- Rear half of a drone's small camera box, which tilts from level to 90° down and carries its own servo.
- All positions from the tilt axis at the box's middle: left, up, back.
- Front half: 25.6 x 19.2 mm outline, meets this one in the plane of the axis. Its bosses take 1.7 x 5 mm screws at 8 left, 6.1 up and at 5.6 right, 6.1 down.
- Trunnions of 6 mm enter both sides, to 11.6 from the middle.
- Servo: from 11.3 right to 1.2 left, 3.1 up and down, reaching 9.9 back; 20 mN·m at most. It is glued in.
- The camera's ribbon leaves at the back, 0.6 left and 6.3 up, with a plug 7.6 mm wide.
- The drone's body stands 12.6 back, as a flat wall.
- Indoor and fair-weather use, 0 to 40 °C; 100,000 a year.

What decides the shape is the wall 12.6 mm behind the axis. A square box 11.3 mm deep would swing its lower rear corner at 14.8 mm and strike it. I bevel the rear edges, which keeps everything within 12.0 mm and leaves 0.6 mm. The upper edge has the same bevel.

The piece is an ABS injection moulding with 1.1 mm walls. Since it parts from the front half at the tilt axis, each side needs only half a bearing bore, 6.2 mm across, and no slide.

The servo is bonded to a raised pad on the back wall. Ribs 0.1 mm above and below take its torque, and another stands at its inner end.

Both screws go in from behind, down wells that end 1.2 mm from the joint, so short screws reach the front half. The ribbon's slot is 8.4 x 2 mm and passes the plug with 0.4 mm at each end.

The part in build123d (millimetres):

```python
"""Camera back housing."""

import math
from build123d import *

WALL = 1.2
DRAFT, BOSS_DRAFT, RIB_DRAFT = 1.0, 0.8, 0.6
GAP = 0.2  # at seams, and round pieces that lie inside others
CLEAR_D = 2.0
HEAD_ROOM_D = 3.6
BOSS_D = 4.0
PILLAR_D = 5.8
CAMERA_X = 12.8
CAMERA_Z = 9.6
CAMERA_BACK = 11.3
CAMERA_WALL = 1.1
FACE = [(CAMERA_X, CAMERA_Z, 2), (-CAMERA_X, CAMERA_Z, 2), (-CAMERA_X, -6, 1.6), (-8.8, -CAMERA_Z, 1.6), (CAMERA_X, -CAMERA_Z, 1.8)]
CAMERA_SCREWS = [(8, 6.1), (-5.6, -6.1)]
SERVO = (-11.3, 1.2, -3.3, 9.9, 3.1)
TRUNNION_D = 6
RIBBON_X, RIBBON_Z, RIBBON_SLOT = 0.6, 6.3, (8.4, 2)  # it passes the 7.6 wide plug of the camera's 6 wide ribbon


def slope(degrees):
    return math.tan(math.radians(degrees))


def spot(u, v, w, axis):
    """A point of a sketch that lies across the axis, at w along it."""
    return Vector(*{"z": (u, v, w), "y": (u, w, v), "x": (w, u, v)}[axis])


def corners(points):
    """Each corner (u, v, radius) with the directions in which the outline comes and goes."""
    flat = [Vector(*p[:2]) for p in points]
    for k, p in enumerate(points):
        yield flat[k], (flat[k] - flat[k - 1]).normalized(), (flat[(k + 1) % len(flat)] - flat[k]).normalized(), p[2] if len(p) > 2 else 0


def outline(points, w=0, axis="z"):
    """A closed outline of lines, with an arc at each corner that has a radius."""
    runs = []
    for at, come, go, r in corners(points):
        half = math.radians(come.get_angle(go)) / 2
        reach = r * math.tan(half)
        run = [at - come * reach, at + (go - come).normalized() * r * (1 / math.cos(half) - 1), at + go * reach] if r else [at]
        runs.append([spot(p.X, p.Y, w, axis) for p in run])
    edges = []
    for run, following in zip(runs, runs[1:] + runs[:1]):
        edges += [Edge.make_three_point_arc(*run)] if len(run) == 3 else []
        edges.append(Edge.make_line(run[-1], following[0]))
    return Wire(edges)


def inset(points, by):
    """The same outline, that much further in."""
    turn = math.copysign(1, sum(a[0] * b[1] - a[1] * b[0] for a, b in zip(points, [*points[1:], points[0]])))
    moved = []
    for at, come, go, r in corners(points):
        at += Vector(-come.Y - go.Y, come.X + go.X) * (turn * by / (1 + come.dot(go)))
        moved.append((at.X, at.Y, r and max(r - by * turn * math.copysign(1, come.cross(go).Z), 0.2)))
    return moved


def rect(u0, u1, v0, v1, r=0):
    return [(u0, v0, r), (u1, v0, r), (u1, v1, r), (u0, v1, r)]


def tiers(points, *levels, axis="z"):
    """A solid through levels (w, inset), or (w, another outline)."""
    return Solid.make_loft([outline(by if isinstance(by, list) else inset(points, by), w, axis) for w, by in levels], ruled=True)


def drafted(points, w0, w1, draft=DRAFT, axis="z"):
    """An extrusion that has the outline at w0 and narrows toward w1."""
    return tiers(points, (w0, 0), (w1, abs(w1 - w0) * slope(draft)), axis=axis)


def rib(points, tip, root, axis="z"):
    """A rib that has the outline at its tip and widens toward its root."""
    return drafted(points, tip, root, -RIB_DRAFT, axis)


def pin(u, v, d, w0, w1, draft=BOSS_DRAFT, axis="z"):
    """A round pin or hole that has the diameter at w0 and narrows toward w1."""
    plane, length = Plane(spot(u, v, w0, axis), z_dir=spot(0, 0, w1 - w0, axis)), abs(w1 - w0)
    return Solid.make_cone(d / 2, d / 2 - length * slope(draft), length, plane) if draft else Solid.make_cylinder(d / 2, length, plane)


def boss(u, v, tip, root, d=BOSS_D, axis="z"):
    return pin(u, v, d, tip, root, -BOSS_DRAFT, axis)


def hole(u, v, d, w0, w1, axis="z"):
    return pin(u, v, d, w0, w1, 0, axis)


def brick(x0, x1, y0, y1, z0, z1):
    return Solid.make_box(abs(x1 - x0), abs(y1 - y0), abs(z1 - z0), Plane((min(x0, x1), min(y0, y1), min(z0, z1))))


def pair(*solids):
    """The solids and their mirror images on the craft's other side."""
    return [*solids, *[s.mirror(Plane.YZ) for s in solids]]


def trunnion_seats():
    return pair(hole(0, 0, TRUNNION_D + GAP, CAMERA_X - 1.5, CAMERA_X + 1, "x"))


def camera_back_body(depth):
    side = [(-1, CAMERA_Z + 1), (5.5, CAMERA_Z + 1), (CAMERA_BACK, 4), (CAMERA_BACK, -4), (5.5, -CAMERA_Z - 1), (-1, -CAMERA_Z - 1)]
    side = [(max(y, 0) if y > 0.5 else -2, z) for y, z, _ in inset(side, depth)]
    return drafted(inset(FACE, depth), 0, CAMERA_BACK + 1, RIB_DRAFT, "y") & drafted(side, -20, 20, 0, "x")


def ribbon_slot():
    width, height = RIBBON_SLOT
    return drafted(rect(RIBBON_X - width / 2, RIBBON_X + width / 2, RIBBON_Z - height / 2, RIBBON_Z + height / 2), CAMERA_BACK, 6.3, -3, "y")


x0, x1, _, y1, half = SERVO
with BuildPart() as housing:
    add(camera_back_body(0))
    add(camera_back_body(CAMERA_WALL), mode=Mode.SUBTRACT)
    for x, z in CAMERA_SCREWS:
        add(boss(x, z, 0, CAMERA_BACK, PILLAR_D - 0.2, "y") & camera_back_body(CAMERA_WALL / 2))
        add([boss(x, z, WALL, CAMERA_BACK, HEAD_ROOM_D, "y"), hole(x, z, CLEAR_D, 0, 2, "y")], mode=Mode.SUBTRACT)
    cradle = [rect(-9, -8, half + 0.1, CAMERA_Z), rect(-5.2, -4.2, half + 0.1, CAMERA_Z), rect(-0.4, 0.6, -CAMERA_Z, -half - 0.1), rect(x1 + 0.15, x1 + 1.15, -2, 2)]
    add([rib(points, 2, CAMERA_BACK, "y") & camera_back_body(CAMERA_WALL / 2) for points in cradle])
    add(brick(x0 + 2, x1 - 2, y1, CAMERA_BACK - 0.5, -2, 2))  # the servo is bonded to it
    add(ribbon_slot(), mode=Mode.SUBTRACT)
    add(trunnion_seats(), mode=Mode.SUBTRACT)

result = housing.part
```
